A fan wheel with seven open blades needs a front cover that turns with it at 36,000 rpm and leads the air in from a fixed inlet. Measure from the floor of a ring-shaped groove round that inlet. The groove runs from radius 14.6 to 16.7 and its walls are 6.2 mm high; the cover has to run in it without touching, to hold back air that would leak round to the inlet. Knocks can shift the wheel by 0.27 mm. The blades are glass-filled nylon, with melting ridges whose crests rise from 8.1 mm at radius 15.1 to 12.6 mm at radius 31, where the blade tips form a stop that centres the cover. Yearly need: 100,000.

The cover is a shallow cone with a short neck. It is moulded in the same 30% glass-filled nylon as the blades, because ultrasonic welding needs matching plastics. Its inner face is smooth and follows the ridges, so all seven blades weld at once.

The neck has to share 2.1 mm of groove with two gaps. A wall of 1.3 mm leaves about 0.4 mm inside and outside, more than the 0.27 mm shift. Laid on the unmelted ridges, it dips 3.8 mm below the top of the groove's walls and ends 2.4 mm above the floor, so leaking air has to turn twice.

The cone is also about 1.3 mm thick, which keeps the moulding even. At radius 31 the speed is 117 m/s, and a free ring would carry 1,360 × 117² = 19 MPa, well within the material's strength. Even feeding round the neck matters, since an oval neck would use up the gap.

The model, in OpenSCAD:

```openscad
// Impeller disc. z = 0 lies 3.9 mm above the groove's floor, and z rises toward the blades.

$fn = 96;

FAN_R = 32;
FAN_Z = 12;
INLET_W = 7.5;
EXIT_W = 3;
NECK_R = 15;
NECK_T = 1.3;
NECK_Z = -1.5;

RIDGE = 0.3;  // drawn as laid together: welding melts the ridges, and the disc comes down on the blades

r0 = NECK_R + 0.1;
z0 = FAN_Z - INLET_W - RIDGE;
r1 = FAN_R - 1;
z1 = FAN_Z - EXIT_W - RIDGE;

rotate_extrude()
    polygon([
        [r0, z0],
        [NECK_R, NECK_Z],
        [NECK_R + NECK_T, NECK_Z],
        [r0 + NECK_T, z0 - 1],
        [r1, z1 - 1.3],
        [r1, z1]
    ]);
```
